When a server rail is pushed shut, its two moving members need a soft end stop, which also keeps an empty rail from running open.
- Datum: y = 0 at the rear ends of both members when shut, positive to the rear; z from the server's side.
- It sits on a steel tongue 27 mm wide, from y 3.5 to 5, hanging straight from z 7.0 to its tip at z 1.5. Barbs on the tongue's edges widen it to 28.2 mm at z 3.5.
- It is fitted from the server's side, by hand.
- Closing push: 100 N.
- The inner member is a channel, open between side walls that stand from z 1.2 to 5.5 and bulge inward, to 16.14 mm apart at z 4. Above z 3 their rear ends are cut back at 45°, so at z 4 they begin at y −1. Nothing may reach beyond y −8.
- The moving members weigh 4 N; the grip must beat that and give way to an easy pull.
- 0 to 50 °C, 60,000 pieces a year.

TPU cushions the members and stretches over the barbs, so no fastener is needed. It is injection moulded with 0.5° of draft on its outer walls. The slot has none: TPU is soft enough to be pushed off the slot's core.

The body is 32 mm wide and puts 3.5 mm of TPU between the members and the tongue, with 1.8 mm behind it. The tongue's slot is 27.2 mm wide. Up to z 3.6 it opens to 28.4 mm, so a ledge drops behind each barb with 0.5 mm of hold a side.

A plug reaches 7 mm forward between the inner member's walls. After draft it is 16.6 mm wide at z 4, about 0.23 mm a side too big, and so grips by friction. Its front corners are cut back 1 mm over 2 mm, so it finds its way in. The grip should come to between 8 and 19 N, which has to be tested on moulded pieces.

CAD program (FreeCAD, mm):

```python
"""Bumper. Here z = 0 is its underside, which lies at z 0.6 in the brief; y is the same."""

import math

import FreeCAD as App
import Part
from FreeCAD import Vector

T = 1.2
OUTER_T = 1.5
OUTER_L = 499
MIDDLE_L = 494
RACE_R = 1.53
INNER_ROW = 10.8
TONGUE_W, TONGUE_Z, TONGUE_BARB, TONGUE_TIP = 27, 1.5, 0.6, 2  # bent rear end, with a barb each side for the bumper
BUMPER_W, BUMPER_Z, BUMPER_H, BUMPER_BACK = 32, 0.6, 6.4, 1.8
PLUG_L, PLUG_Z, PLUG_TIGHT = 7, (2, 5.1), 0.25  # the bumper's plug is tight between the inner member's legs and keeps the rail shut
DRAFT = 1
INNER_WALL = INNER_ROW - RACE_R - T

half = INNER_WALL + PLUG_TIGHT
depth = OUTER_L - MIDDLE_L + BUMPER_BACK
slope = math.tan(math.radians(DRAFT / 2))


def polygon_face(points):
    return Part.Face(Part.makePolygon(points + points[:1]))


def plug_outline(z, inset):
    """Corners of the plug at height z, with every side moved in by inset."""
    side = half - inset
    shoulder = 2 - PLUG_L + inset * (math.sqrt(5) - 2)
    tip = half - 1 - inset * (math.sqrt(5) - 1) / 2
    end = -PLUG_L + inset
    return [
        Vector(-side, 1 - inset, z),
        Vector(-side, shoulder, z),
        Vector(-tip, end, z),
        Vector(tip, end, z),
        Vector(side, shoulder, z),
        Vector(side, 1 - inset, z),
    ]


# body: two drafted blocks that cross, with a quarter cone in each corner
corner_r = 1
inset = BUMPER_H * slope
x = BUMPER_W / 2
cx = x - corner_r
across = polygon_face([
    Vector(-x, corner_r, 0),
    Vector(x, corner_r, 0),
    Vector(x - inset, corner_r, BUMPER_H),
    Vector(inset - x, corner_r, BUMPER_H),
]).extrude(Vector(0, depth - 2 * corner_r, 0))
along = polygon_face([
    Vector(-cx, 0, 0),
    Vector(-cx, depth, 0),
    Vector(-cx, depth - inset, BUMPER_H),
    Vector(-cx, inset, BUMPER_H),
]).extrude(Vector(2 * cx, 0, 0))
corners = []
for px, py, angle in [
    (cx, depth - corner_r, 0),
    (-cx, depth - corner_r, 90),
    (-cx, corner_r, 180),
    (cx, corner_r, 270),
]:
    centre = Vector(px, py, 0)
    cone = Part.makeCone(corner_r, corner_r - inset, BUMPER_H, centre, Vector(0, 0, 1), 90)
    cone.rotate(centre, Vector(0, 0, 1), angle)
    corners.append(cone)
body = across.multiFuse([along] + corners).removeSplitter()

bottom = plug_outline(PLUG_Z[0] - BUMPER_Z, 0)
top = plug_outline(PLUG_Z[1] - BUMPER_Z, (PLUG_Z[1] - PLUG_Z[0]) * slope)
faces = [polygon_face(bottom), polygon_face(top)]
for i in range(len(bottom)):
    j = (i + 1) % len(bottom)
    faces.append(polygon_face([bottom[i], bottom[j], top[j], top[i]]))
plug = Part.makeSolid(Part.makeShell(faces))

slot_y = OUTER_L - MIDDLE_L - OUTER_T
tongue_w = TONGUE_W + 0.2
tongue = Part.makeBox(tongue_w, OUTER_T, BUMPER_H, Vector(-tongue_w / 2, slot_y, 0))
barbs_w = TONGUE_W + 2 * TONGUE_BARB + 0.2
barbs = Part.makeBox(
    barbs_w, OUTER_T, TONGUE_Z + TONGUE_TIP + 0.1 - BUMPER_Z, Vector(-barbs_w / 2, slot_y, 0)
)
bumper = body.fuse(plug).cut(tongue).cut(barbs).removeSplitter()

result = bumper
Part.show(result)
```
